- The visible door of a delivery robot's upper bay. It slides 280 mm straight down to open.
- Datum: the middle of the lower edge, on the outer face.
- The body around it has a 400 × 490 mm outline with 75 mm corners, and the door continues that surface. The side panels begin 69 mm behind the front.
- Lid opening above: its edge is 374 mm up across the middle, stepping down to 360 mm near the corners, between 182 and 191 mm from the middle.
- Two metal bands carry the door. Their front faces lie 9 mm behind the skin, with M3 screws at 0 and ±115 mm, 41, 69, 241 and 269 mm up.
- A second door passes behind, 16 mm from the skin.
- Load: 50 N on the upper edge if it meets a hand.
- Trolley knocks, cleaning agents; 1,500 a year.

The door is a large curved panel in plain sight, so it is injection moulded in ABS with a 3 mm wall.

- It wraps round both corners and ends 68 mm behind the front, leaving a 1 mm seam. The corner's curve is not quite finished there: asin(7/75) = 5 degrees of opening remain, so the sides leave a mould that opens fore and aft without added draft. Level upper and lower edges would not: they would run up to 68 mm along the mould's opening with no draft, and might scuff. So they lean by 0.5 degrees: each loses 68 × tan(0.5°) = 0.6 mm of height at its rear ends, and the seam in front stays as it is.
- It is 373 mm high, with upper corners stepping down to 359 mm to follow the lid's opening at 1 mm in front, and at up to 1.6 mm where the edge leans away toward the rear.
- Twelve bosses, 6 mm long, reach from the wall to the bands and take M3 inserts. No screw shows outside.
- Two upright ribs, 5 mm deep, and two level ones, 4 mm deep, stiffen the panel. They stop at least 1 mm short of the bands and 8 mm short of the second door.
- Ribs are 1.7 mm thick, little more than half the wall, to limit sink marks on the gloss face.

The part in build123d (millimetres):

```python
"""Upper door, drawn in its place on the robot: x runs from the middle, z up from the floor, and the front looks toward -y.

The brief's datum lies at (0, -245, 554). Of the two metal bands, the lower is called the bow and the upper the stay.
"""

import functools
import math
from build123d import *

WIDTH, DEPTH, CORNER = 400, 490, 75
SIDE, END = WIDTH / 2, DEPTH / 2
CORNER_X = SIDE - CORNER
WALL = 3
DRAFT = 0.6                                         # a rib's draft in degrees, unless given
EDGE_DRAFT = 0.5                                    # the upper and lower edges draw in toward the rear, for the mould
RIB = 1.7                                           # ribs behind the covers
DOOR_EDGE, DOOR_INSET = -177, 16
TRAVEL, AJAR = 280, 35
LOWER_DOOR_Z = 274
UPPER_DOOR_Z, UPPER_DOOR_TOP = LOWER_DOOR_Z + TRAVEL, 927
SHELL_TOP, NOTCH_X = 913, (182, 191)
PLATE = 3
POST = 20
FRONT_POST = (168, -80)
SIDE_PLATE_X = FRONT_POST[0] - POST / 2             # where the second door's rails are seated, from the middle
CARRIAGE = (20, 10, 40)
BOW_RISE = 55
STAY_RISE = 200
DOORS = {
    "upper": dict(inset=0, z=UPPER_DOOR_Z, seat=SIDE_PLATE_X + POST, rail=FRONT_POST[1], shaft=0, belt=177, motor=-1, lift=TRAVEL - AJAR),
    "lower": dict(inset=DOOR_INSET, z=LOWER_DOOR_Z, seat=SIDE_PLATE_X, rail=-155, shaft=-120, belt=170, motor=1, lift=0),
}
BOW_SCREWS = [(x, z) for x in (-115, 0, 115) for z in (-14, 14)]     # x, z about the bow's middle


def tan(degrees):
    return math.tan(math.radians(degrees))


def level(z):
    """Sketch in x, y; looks up."""
    return Plane.XY.offset(z)


def across(y):
    """Sketch in x, z; looks forward."""
    return Plane.XZ.offset(-y)


def plan(z, inset=0):
    """The robot's footprint, so far inside its skin."""
    with BuildSketch(level(z)) as sketch:
        RectangleRounded(WIDTH - 2 * inset, DEPTH - 2 * inset, CORNER - inset)
    return sketch.sketch


def outline(plane, points, radius=0):
    with BuildSketch(plane) as sketch:
        Polygon(*(points if Face(Wire.make_polygon(points)).normal_at().Z > 0 else points[::-1]), align=None)
        if radius:
            fillet(sketch.vertices(), radius)
    return sketch.sketch


def patch(plane, u, v, radius=0):
    """A rectangle between the two u and the two v."""
    return outline(plane, [(u[0], v[0]), (u[1], v[0]), (u[1], v[1]), (u[0], v[1])], radius)


def span(middle, size):
    return middle - size / 2, middle + size / 2


def block(x, y, z):
    """The room between the two x, y and z."""
    (x0, x1), (y0, y1), (z0, z1) = sorted(x), sorted(y), sorted(z)
    return Solid.make_box(x1 - x0, y1 - y0, z1 - z0, Plane((x0, y0, z0)))


def slab(inset, z0, z1):
    return Solid.extrude(plan(z0, inset).face(), (0, 0, z1 - z0))


def pins(plane, points, d, long, taper=0):
    """Round posts from the plane, along its normal or (long < 0) against it, that widen by the taper."""
    far = d / 2 + abs(long) * tan(taper)
    seats = [Plane(plane.from_local_coords(p), z_dir=plane.z_dir * math.copysign(1, long)) for p in points]
    return [Solid.make_cone(d / 2, far, abs(long), s) if taper else Solid.make_cylinder(d / 2, abs(long), s) for s in seats]


def holes(plane, points, d, deep, taper=0):
    add(pins(plane, points, d, deep, -taper), mode=Mode.SUBTRACT)


def fin(plane, u, v, high, draft=DRAFT):
    """A drafted rib or pad that stands on the plane, along its normal or (high < 0) against it."""
    less = abs(high) * tan(draft)
    tip = patch(plane.offset(high), (u[0] + less, u[1] - less), (v[0] + less, v[1] - less))
    return Solid.make_loft([patch(plane, u, v).wire(), tip.wire()], ruled=True)


FAR = (-1200, 1200)
FRONT = block(FAR, (-300, DOOR_EDGE), FAR)          # all that lies ahead of the doors' edges


def notch(y):
    """The upper door's outline at y, full at the front and drawn in behind it by the edges' draft: its upper corners step down."""
    more = (-END - y) * tan(EDGE_DRAFT)
    right = [(NOTCH_X[0] + more / 2, UPPER_DOOR_TOP + more), (NOTCH_X[1] + more / 2, SHELL_TOP + more), (SIDE + 5, SHELL_TOP + more), (SIDE + 5, UPPER_DOOR_Z - more)]
    return outline(across(y), [(-x, z) for x, z in right[::-1]] + right)


def bow_face(name):
    """How far inside the skin the outer face of a door's bow lies."""
    return SIDE - DOORS[name]["seat"] - CARRIAGE[1] - PLATE


def door_leaf(name, top):
    door = DOORS[name]
    inside, seat = door["inset"] + WALL - END, bow_face(name) - END
    bosses = [(x, door["z"] + BOW_RISE + rise + z) for rise in (0, STAY_RISE) for x, z in BOW_SCREWS]
    with BuildPart() as leaf:
        # the wall stands 1 mm over at both edges, which are then cut to the outline
        add(slab(door["inset"], door["z"] - 1, top + 1))
        add(slab(door["inset"] + WALL, door["z"] - 1, top + 1), mode=Mode.SUBTRACT)
        add(FRONT, mode=Mode.INTERSECT)
        # ribs, and bosses for the bow and the stay
        add([fin(across(inside), span(x, RIB), (door["z"] + 100, top - 6), -5, 1) for x in (-60, 60)])
        add([fin(across(inside), span(0, 2 * CORNER_X - 4), span(z, RIB), -4, 1) for z in (door["z"] + 110, top - 10)])
        add(pins(across(seat), bosses, 7.5, seat - inside, 1))
        holes(across(seat), bosses, 4, seat - inside, 0.5)
    return leaf.part


@functools.cache
def make_upper_door():
    with BuildPart() as door:
        add(door_leaf("upper", UPPER_DOOR_TOP))
        add(Solid.make_loft([notch(y).wire() for y in (-END - 5, DOOR_EDGE + 5)], ruled=True), mode=Mode.INTERSECT)
    return door.part


result = make_upper_door()
```
